- Closes the underside of a quadcopter's folding joint. Four arms turn between it and a plate above.
- Origin midway between the pivots, nose toward +y, in mm.
- Pivot barrels, 5.96 mm across, at (±31, ±40.5). They end 3 below the arms, flush with this part's underside, where an M4 screw head seats on each.
- A disc spring, 12.5 mm across, sits above each head. It must be 0.55 mm high when fitted, and then pushes this part up with 125 N.
- Two stop blocks on top, located by 3 mm spring pins at (±6.5, ±36.3).
- M3 screws pass at (±12.2, ±28.7), (0, ±22.4) and (±13, ±40.5).
- Screws for the electronics above go in from below at (±15.25, ±15.25), with heads up to 6.8 mm.
- Four 2.4 mm holes for accessories at (±27.8, ±27.5), in line with those in the plate above.
- Each arm's tail presses down with up to 120 N, 22 mm inboard of its pivot.
- Wet grass and grit; spares must be cheap. Yearly need: 500.

The plate only has to cover the joints, so it ends just past the pivots, about 103 mm long, and saves the weight of a full-length plate. It is routed from 3 mm phenolic laminate, which is cheap and doesn't rust.

The spring seats matter most. Each is spot-faced 0.55 mm deep from below, so a screw head bearing level with the underside squeezes the spring to its fitted height. At 12.8 mm across, the seat also centres the spring by its rim. That leaves 2.45 mm of plate above it.

The pivot bores are reamed to 6.05 mm, free to slide on the barrels so that the spring's force reaches the arms. The M3 holes are 3.4 mm. Four 7 mm holes let the electronics' screws through. The pin holes and pivot bores have lead-ins on top, where pins and barrels enter. A hexagonal window in the middle saves weight.

The model, in CadQuery:

```python
"""Clamp plate."""

import math

import cadquery as cq

PIVOT = (31, 40.5)
PLATE_T = 3
MID_POST = (13, 40.5)
LOCK = (12.2, 28.7)  # lock screws: from below, through the tails of the open arms, into nuts in the plate above
TIE_Y = 22.4  # two screws on the centre line
ACCESSORY, ACCESSORY_D = (27.8, 27.5), 2.4
M3_FREE = 3.4
LEAD_IN = 0.4  # at the upper mouths of the pivot bores and pin holes
STACK_PITCH = 30.5  # flight stack 30.5 x 30.5, M3
STACK_ACCESS_D = 7
PIN_D = 3
SPRING_FITTED = 0.55
SPRING_SEAT_D = 12.8  # centres the spring by its rim
CLAMP_BORE_D = 6.05
LOBE = [(20, 14.7, 2), (39.3, 35.8, 2), (41.4, 44, 1.5), (35.8, 51.6, 1.5), (29, 50.7, 2)]
CENTRE_HEX_AF, CENTRE_HEX_R = 11.5, 1.5
CLAMP_END = [(18.5, 45.5, 2), (10, 45.5, 2), (5, 40.5, 2)]
BLOCK_PIN = (6.5, 36.3)
CORNERS = {"front right": (1, 1), "front left": (-1, 1), "rear left": (-1, -1), "rear right": (1, -1)}


def four(x, y):
    return [(sx * x, sy * y) for sx, sy in CORNERS.values()]


def left_of(corners):
    return [(-x, y, r) for x, y, r in reversed(corners)]


def behind(corners):
    return [(x, -y, r) for x, y, r in reversed(corners)]


MID_POSTS = four(*MID_POST)
TIES = [(0, TIE_Y), (0, -TIE_Y)]
NUTS = four(*LOCK) + TIES
STACK = four(STACK_PITCH / 2, STACK_PITCH / 2)


def rounded(corners, thickness):
    """A plate through corners, each with its radius."""
    body = cq.Workplane("XY").polyline([c[:2] for c in corners]).close().extrude(thickness)
    for x, y, radius in corners:
        if radius:
            corner = cq.selectors.NearestToPointSelector((x, y, thickness / 2))
            body = body.edges("|Z").edges(corner).fillet(radius)
    return body


def mouth(d):
    return d + 2 * LEAD_IN


def centre_window():
    corner_r = CENTRE_HEX_AF / 2 / math.cos(math.radians(30))
    angles = [math.radians(30 + 60 * i) for i in range(6)]
    return (
        cq.Workplane("XY")
        .polyline([(corner_r * math.cos(a), corner_r * math.sin(a)) for a in angles])
        .close()
        .extrude(PLATE_T)
        .edges("|Z")
        .fillet(CENTRE_HEX_R)
    )


right = behind(LOBE + CLAMP_END) + LOBE + CLAMP_END
plate = rounded(right + left_of(right), PLATE_T).cut(centre_window())

for d, centres in ((CLAMP_BORE_D, four(*PIVOT)), (PIN_D, four(*BLOCK_PIN))):
    plate = (
        plate.faces(">Z")
        .workplane(origin=(0, 0, 0))
        .pushPoints(centres)
        .cskHole(d, mouth(d), 90)
    )

spring_seats = (
    cq.Workplane("XY")
    .pushPoints(four(*PIVOT))
    .circle(SPRING_SEAT_D / 2)
    .extrude(SPRING_FITTED)
)
plate = plate.cut(spring_seats)

for d, centres in (
    (M3_FREE, NUTS + MID_POSTS),
    (STACK_ACCESS_D, STACK),
    (ACCESSORY_D, four(*ACCESSORY)),
):
    plate = plate.faces(">Z").workplane(origin=(0, 0, 0)).pushPoints(centres).hole(d)

result = plate
```
